A hollow cast arm on a palletizing robot keeps two openings from its casting on its inner side, each 54 x 24 mm with 10 mm corners, and each needs a lid against carton dust and oil mist. The lid lies on a flat milled pad of 81 x 45 mm centred on the opening, in which M4 threads can be placed to suit. It carries no load beyond a knock in service, and 600 are needed a year.

Dust and mist call for a flat lid with enough overlap, and nothing more. It is laser-cut from 4 mm 5052 aluminium sheet, with no bends.

At 80 x 44 mm it stays 0.5 mm inside the pad on every side. It laps the opening by 13 mm at the ends and 10 mm along the sides.

Four 4.5 mm holes for M4 screws sit 7 mm in from the edges, 66 x 30 mm apart. Because the opening's corners are well rounded, each screw's centre stands over 10 mm from its edge, enough metal for the thread. The lid's corners have a 7 mm radius about the same centres, so the margin round each screw is even. The plate is symmetrical and fits either way round.

CAD program (build123d, mm):

```python
"""Core cover."""

from build123d import *

CLEARANCE = {3: 3.4, 4: 4.5, 5: 5.5, 6: 6.6, 8: 9, 10: 11, 16: 18}


def grid(x, y, centre=(0, 0)):
    return tuple((centre[0] + i * x / 2, centre[1] + j * y / 2) for i, j in ((1, 1), (-1, 1), (-1, -1), (1, -1)))


COVER = (80, 44)
COVER_THICK = 4
COVER_EDGE = 7


def cover_bolts(cover, x=0):
    return grid(cover[0] - 2 * COVER_EDGE, cover[1] - 2 * COVER_EDGE, (x, 0))


cover = COVER

with BuildPart() as plate:
    with BuildSketch():
        RectangleRounded(*cover, COVER_EDGE)
        with Locations(*cover_bolts(cover)):
            Circle(CLEARANCE[4] / 2, mode=Mode.SUBTRACT)
    extrude(amount=COVER_THICK)

result = plate.part
```
